A drone's crossbar, 28 mm thick, meets a 32 mm landing leg, and a clamp in two halves joins them; this is the half that receives the screws. Positions are in the joint plane from where the two axes cross, x along the bar. The leg's axis runs toward (0.21, −0.98), at 77.6° to the bar, and the bar stops 21 mm short of it. Both tubes have 6.4 mm cross holes square to the plane, the leg's at the origin and the bar's at x = 55. Three 4.2 × 19 mm tapping screws arrive at (37, −26), (22, 27) and (−25, −6), with their heads 4.5 mm beyond the plane. A hard landing loads the joint with 540 N. Mud, dust and hosing are normal, and 40,000 are needed a year.

Moulded PA6-GF30 gives both tube beds in one piece, fixed at 77.6° to each other, and tapping screws hold in it directly. The shells are 3.5 mm thick. They reach about 50 mm each way along the leg and 85 mm along the bar.

The flange's face stops 0.5 mm short of the joint plane, so the screws squeeze the tubes before the halves can meet. Three bosses, which reach 15 mm from the joint plane, give the screws about 14 mm of thread.

Friction alone could slip, so a 6 mm peg enters each tube by 3 mm. If the leg's pegs took everything, this half's share would be 270 N on 27 mm², or 10 MPa. The corners where the shells meet the flange and each other are rounded by 1.75 mm, half the wall. The feet of the three bosses are drawn sharp, where glass-filled nylon tends to crack; they need a 0.5 mm radius before the mould is made. The pegs' roots are sharp too, as their holes leave only 0.2 mm round them; even if the notch triples the 10 MPa, it stays below the 50 MPa or so that the damp plastic bears in shear.

CAD program (build123d, mm):

```python
"""Rear tee B."""

import math
from collections import defaultdict
from functools import cache
from build123d import *

def polar(r, degrees):
    return r * math.cos(math.radians(degrees)), r * math.sin(math.radians(degrees))


def slope(degrees):
    return math.tan(math.radians(degrees))


def rect(x0, x1, y0, y1, r=0):
    return [(x0, y0, r), (x1, y0, r), (x1, y1, r), (x0, y1, r)]


def centred(w, h, r=0):
    return rect(-w / 2, w / 2, -h / 2, h / 2, r)


def turned_by(corners, degrees):
    c, s = polar(1, degrees)
    return [(x * c - y * s, x * s + y * c, *rest) for x, y, *rest in corners]


X, Y, Z = Vector(1, 0, 0), Vector(0, 1, 0), Vector(0, 0, 1)
DRAFT = 1
CLEAR = {3: 3.4, 4: 4.5, 5: 5.5, 6: 6.6, 8: 9}
TRACK, SKID_Z, HOOP_LEAN = 778, 20, 13.5
LEG_D = 32
BAR_D = 28
LEG_TOP, LEG_TOPS, LEG_FEET = 742, {"front": -222, "rear": 106}, {"front": -391, "rear": 430}
BAR_UP = {"front": 502, "rear": 314}
TEE_WALL, TEE_REACH, TEE_BOSS, TEE_SCREWS = 3.5, (50, 85), 15, [(37, 26), (22, -27), (-25, 6)]
PEG_D, PEG_OUT = 6, 55  # a tee's pegs key it to leg and bar
CUT = Mode.SUBTRACT
ALONG_X = Plane.YZ  # sketch (y, z), grows along x


def outline(corners, plane=Plane.XY):
    """A sketch through corners (x, y) or (x, y, radius)."""
    if sum(a[0] * b[1] - a[1] * b[0] for a, b in zip(corners, [*corners[1:], corners[0]])) < 0:
        corners = corners[::-1]
    points, arcs = [Vector(c[0], c[1]) for c in corners], []
    for k, (p, corner) in enumerate(zip(points, corners)):
        r = corner[2] if len(corner) > 2 else 0
        a, b = (points[k - 1] - p).normalized(), (points[(k + 1) % len(points)] - p).normalized()
        half = math.acos(max(-1, min(1, a.dot(b)))) / 2
        arcs.append((p + a * r / math.tan(half), p + (a + b).normalized() * (r / math.sin(half) - r), p + b * r / math.tan(half)) if r else (p,))
    edges = []
    for arc, following in zip(arcs, arcs[1:] + arcs[:1]):
        if len(arc) > 1:
            edges.append(Edge.make_three_point_arc(*arc))
        if (arc[-1] - following[0]).length > 1e-6:
            edges.append(Edge.make_line(arc[-1], following[0]))
    return plane * Face(Wire(edges))


def grow(sketch, way, draft, mode):
    facing = sketch if sketch.normal_at().dot(way) > 0 else -sketch
    extrude(facing, amount=way.length, taper=draft, mode=mode)


def pad(corners, z0, z1, draft=0, plane=Plane.XY, mode=Mode.ADD):
    """Extrudes a sketch from z0 to z1; it narrows toward z1 by the draft."""
    grow(outline(corners, plane.offset(z0)), plane.z_dir * (z1 - z0), draft, mode)


def boss(d, z0, z1, at=((0, 0),), draft=0, plane=Plane.XY, mode=Mode.ADD):
    """Round bosses of diameter d at z0 that narrow toward z1 by the draft."""
    high, align = abs(z1 - z0), (Align.CENTER, Align.CENTER, Align.MIN)
    with Locations(*[plane.location * Pos(x, y, z0) * Rot(180 * (z1 < z0), 0, 0) for x, y in at]):
        if draft:
            Cone(d / 2, d / 2 - high * slope(draft), high, align=align, mode=mode)
        else:
            Cylinder(d / 2, high, align=align, mode=mode)


def hole(d, z0, z1, at=((0, 0),), draft=0, plane=Plane.XY):
    boss(d, z0, z1, at, draft, plane, CUT)


def inside_corners(body):
    """The hollow edges where two faces meet at more than 30 degrees."""
    sides, corners = defaultdict(list), ShapeList()
    for face in body.faces():
        for edge in face.edges():
            sides[edge].append(face)
    for edge, faces in sides.items():
        if len(faces) == 2:
            a, b = (face.normal_at(edge @ 0.5) for face in faces)
            if a.get_angle(b) > 30 and a.cross(b).dot(edge % 0.5) < 0:
                corners.append(edge)
    return corners


def mirrored(part, about=Plane.YZ):
    with BuildPart() as p:
        add(part.mirror(about))
    return p.part


def hoop_frame(s):
    return Plane((s * TRACK / 2, 0, SKID_Z), Y, (math.cos(math.radians(HOOP_LEAN)), 0, s * math.sin(math.radians(HOOP_LEAN))))


def leg_way(end):
    return Vector(LEG_TOPS[end] - LEG_FEET[end], LEG_TOP).normalized()


def on_leg(end, down):
    return Vector(LEG_TOPS[end], LEG_TOP) - leg_way(end) * down


def tee_frame(end, s):
    """Where the bar's axis crosses the leg's, x along the bar, with the leg in the xy plane; and the leg's angle from x."""
    hoop = hoop_frame(s)
    up = hoop.from_local_coords(leg_way(end)) - hoop.origin
    at = hoop.from_local_coords(on_leg(end, (LEG_TOP - BAR_UP[end]) / leg_way(end).Y))
    return Plane(at, -X * s, (-X * s).cross(up)), up.get_angle(-X * s)


def tee_half(end, bosses):
    angle = tee_frame(end, 1)[1]
    leg, (along, out) = Plane((0, 0, 0), -Z, (*polar(1, angle), 0)), TEE_REACH
    plan = [(out, -20, 2), (out, 20, 2), *turned_by([(along, -24, 2), (along, 22, 2), (8, 32, 6), (-8, 32, 6), (-along, 22, 2), (-along, -24, 2)], angle)]
    with BuildPart() as p:
        boss(LEG_D + 2 * TEE_WALL, -along - 5, along + 5, plane=leg)
        boss(BAR_D + 2 * TEE_WALL, 0, out + 5, plane=ALONG_X)
        pad(centred(200, 200), -25, 4.5)
        fillet(inside_corners(p), TEE_WALL / 2)
        pad(plan, 0.5, 25, DRAFT, mode=Mode.INTERSECT)
        if bosses:
            boss(9, 4.5, TEE_BOSS, TEE_SCREWS, DRAFT)
        hole(LEG_D, -along - 5, along + 5, plane=leg)
        hole(BAR_D, 0, out + 5, plane=ALONG_X)
        for x, d in ((0, LEG_D), (PEG_OUT, BAR_D)):
            boss(PEG_D, d / 2 + 1, d / 2 - 3, [(x, 0)], DRAFT)
        hole(3.4 if bosses else CLEAR[4], 0.5, TEE_BOSS, TEE_SCREWS, -0.5)
    return p.part


@cache
def make_rear_tee_b():
    return mirrored(tee_half("rear", bosses=True), Plane.XZ)


result = make_rear_tee_b()
```
